- Closes the opening through which a robot's infrared stereo camera watches the floor ahead. From outside it should vanish in the gloss black hood.
- Hood: 3 mm wall, its front bowed at about 1,800 mm radius and leaning back 1°.
- Opening: 100.5 × 34.5 mm, corners of 8.25 mm, centred 205 mm above the floor.
- Camera: 60 mm wide, looking 33° down. Its upper front edge is 224.6 mm above the floor and only about 5.4 mm behind the hood's outer face.
- Spilt drinks and daily wiping; no dirt-catching step.
- It must not be possible to push it in from the front and lose it inside.
- 2,000 a year.

The window has to pass infrared, look black and take knocks, so it is moulded in black infrared-passing polycarbonate. Moulding also gives it the hood's bow and lean, which a flat pane would miss.

Its face fills the opening flush with the hood, with about 0.4 mm of gap all round. Behind the wall a flange reaches about 3.5 mm past the opening and is bonded there. The bond therefore resists a push from outside, and it is the point to watch: the flange bears on the hood only when the window is pulled outward.

The face, the short side wall and the flange are about 2 mm thick, but for one relief in the flange. That cools nearly evenly and gives the camera one uniform layer to look through. The flange ends 5 mm behind the hood's outer face. At that depth it would clear the camera's upper edge by only about 0.4 mm, which is too little: the hood and the camera's stand sit on M4 screws in 4.5 mm holes and can each shift 0.25 mm, 0.5 mm together, before any scatter in moulding and bending. So the flange above the opening is thinned from behind to 1 mm over its middle 70 mm. That leaves the camera about 1.4 mm, of which the shift can take 0.5 mm and scatter the other 0.9 mm. The bonded face stays whole. The sides have 1° of draft, narrowing toward the front, so the window goes in from behind.

The model, in CadQuery:

```python
"""Floor window."""

import math
import cadquery as cq

WALL = 3  # ABS covers
DRAFT = 1
BASE_X, BASE_Y, BASE_CORNER, BASE_BOW = 235.5, 260.5, 80, 1800
BUMPER_TOP = 50
SLOT_TOP = 180
HOOD_CREASE = 235
PANE_Z, PANE_W, PANE_H = 205, 100, 34  # the window: height of its middle above the floor, width and height
DECK_FRONT = -228
RELIEF_W, RELIEF_D = 70, 1  # behind the flange's upper part, for the camera's edge


def tan(degrees):
    return math.tan(math.radians(degrees))


def lean(z):
    """How far the robot's base, whose upper cover is the hood, has leant in at a height."""
    return (z - BUMPER_TOP) * tan(DRAFT)


def base_plan(inset):
    """Straight sides, bowed ends and round corners."""
    x, y, bow = BASE_X - inset, BASE_Y - inset, BASE_BOW - inset
    corner = y - bow + math.sqrt(bow**2 - x**2)
    return (
        cq.Sketch()
        .segment((x, -corner), (x, corner))
        .arc((x, corner), (0, y), (-x, corner))
        .segment((-x, corner), (-x, -corner))
        .arc((-x, -corner), (0, -y), (x, -corner))
        .assemble()
        .vertices()
        .fillet(BASE_CORNER - inset)
        .reset()
    )


def base_body(z0, z1, inset=0.0, draft=DRAFT):
    """The base's skin between two heights, or what lies so far inside it."""
    return (
        cq.Workplane("XY", origin=(0, 0, z0))
        .placeSketch(base_plan(inset + lean(z0)))
        .extrude(z1 - z0, taper=draft)
    )


def pane_prism(grow, draft=0.0):
    """The window's outline, or so much more all round, reaching forward through the hood's front."""
    outline = cq.Sketch().rect(PANE_W + 2 * grow, PANE_H + 2 * grow).vertices().fillet(8 + grow).reset()
    return (
        cq.Workplane("XZ", origin=(0, DECK_FRONT - 10, PANE_Z))
        .placeSketch(outline)
        .extrude(100, taper=draft)
    )


proud = 0

pane = pane_prism(0.2, DRAFT).intersect(base_body(SLOT_TOP, HOOD_CREASE, -proud))
flange = pane_prism(4, DRAFT).intersect(base_body(SLOT_TOP, HOOD_CREASE, WALL))
pocket = pane_prism(-1.8, DRAFT).intersect(base_body(SLOT_TOP, HOOD_CREASE, 2 - proud))
relief = (
    cq.Workplane("XZ", origin=(0, DECK_FRONT - 10, PANE_Z + PANE_H / 2))
    .rect(RELIEF_W, PANE_H)
    .extrude(100, taper=DRAFT)
    .intersect(base_body(SLOT_TOP, HOOD_CREASE, WALL + 2 - RELIEF_D))
)  # from the open middle up past the flange

lens = (
    pane.union(flange)
    .cut(pocket)
    .cut(base_body(SLOT_TOP, HOOD_CREASE, WALL + 2))
    .cut(relief)
)

result = lens
```
